- One sheet of a brushless motor's stator. 39 sheets make a stack 19.5 mm long; 1,950,000 a year.
- Rotor: four-pole magnet, 15.2 mm in diameter, turning inside at up to 5,000 rpm. An air gap of 0.3 to 0.5 mm is wanted.
- Can: 34 mm bore, into which the finished stack is bonded.
- Six coils, one on each tooth, 52 turns of 0.3 mm wire, laid by a needle that enters from the bore. Moulded liners, 0.8 thick, line the slots.
- The stack must hold together by itself while it is wound, before it reaches the can.
- Torque on the whole stack: 0.053 N m.
- Iron loss must be low: the motor is closed and its windings may reach 95 °C.

39 sheets in 19.5 mm make each one 0.5 mm, a stock gauge of electrical steel. The field changes at 5,000/60 × 2 = 167 Hz, where plain sheet would heat a closed motor, so I use M400-50A, stamped from strip and coated so that the sheets stay insulated.

The bore is 16 mm for an air gap of 0.4. The outside is 33.9, which leaves 0.05 all round for the bond.

The teeth are 4 mm wide. Their flux splits in two behind them, so the yoke needs 2 mm at least; it has 2.35 at its thinnest. The slot mouths are 2 mm, which lets the needle through. Slot corners are rounded to 0.4 for the die's sake.

Three half-sheared pegs, 1.5 mm in diameter and 0.25 high, press into the pits of the next sheet. They lock the stack in the die with no weld or rivet. With pegs on every sheet, though, the die would also lock each stack to the one before. So the first sheet of each 39, `first_lamination` in the program, has three 1.5 mm holes pierced right through in place of its pegs and pits, and the second sheet's pegs press into these; the die needs a punch for this that comes in once per stack. They sit behind teeth, where the yoke is widest.

CAD program (CadQuery, mm):

```python
"""Lamination."""

import math

import cadquery as cq

STATOR_D = 33.9
STATOR_BORE = 16
LAMINATION_T = 0.5
INTERLOCKS = 3
INTERLOCK_R = 14.4
INTERLOCK_D = 1.5
INTERLOCK_PEG_D = 1.51
INTERLOCK_H = 0.25
SLOTS, TOOTH_W, SHOE_AT, YOKE_AT, YOKE_R, SLOT_MOUTH, SLOT_R = 6, 4, 8.6, 13.2, 14.6, 2, 0.4


def flats(at):
    """Corners of a polygon with one flat per tooth, at the given distance from the axis."""
    half = math.pi / SLOTS
    radius = at / math.cos(half)
    return [
        (radius * math.cos((2 * i + 1) * half), radius * math.sin((2 * i + 1) * half))
        for i in range(SLOTS)
    ]


def slots(inset, radius):
    """The six winding slots, shrunk by inset all round; a tooth lies on +x."""
    teeth = (
        cq.Workplane("XY")
        .polarArray(STATOR_D / 3, 0, 360, SLOTS)
        .rect(STATOR_D / 3, TOOTH_W + 2 * inset)
        .extrude(LAMINATION_T)
    )
    shoes = cq.Workplane("XY").polyline(flats(SHOE_AT + inset)).close().extrude(LAMINATION_T)
    return (
        cq.Workplane("XY")
        .polyline(flats(YOKE_AT - inset))
        .close()
        .extrude(LAMINATION_T)
        .intersect(cq.Workplane("XY").circle(YOKE_R - inset).extrude(LAMINATION_T))
        .cut(shoes)
        .cut(teeth)
        .edges("|Z")
        .fillet(radius)
    )


def slot_mouths():
    return (
        cq.Workplane("XY")
        .polarArray(SHOE_AT + 1, 180 / SLOTS, 360, SLOTS)
        .rect(STATOR_BORE / 3, SLOT_MOUTH)
        .extrude(LAMINATION_T)
    )


def interlocks(diameter, height):
    return (
        cq.Workplane("XY")
        .polarArray(INTERLOCK_R, 0, 360, INTERLOCKS)
        .circle(diameter / 2)
        .extrude(height)
    )


sheet = (
    cq.Workplane("XY")
    .circle(STATOR_D / 2)
    .circle(STATOR_BORE / 2)
    .extrude(LAMINATION_T)
    .cut(slots(0, SLOT_R))
    .cut(slot_mouths())
)

# the first sheet of each stack is pierced right through, so that the die doesn't lock it to the stack before
first_lamination = sheet.cut(interlocks(INTERLOCK_D, LAMINATION_T))

lamination = (
    sheet
    # the other 38 have half-sheared pegs, which the die presses into the next sheet's pits or holes
    .union(interlocks(INTERLOCK_PEG_D, LAMINATION_T + INTERLOCK_H))
    .cut(interlocks(INTERLOCK_D, INTERLOCK_H))
)

result = lamination
```
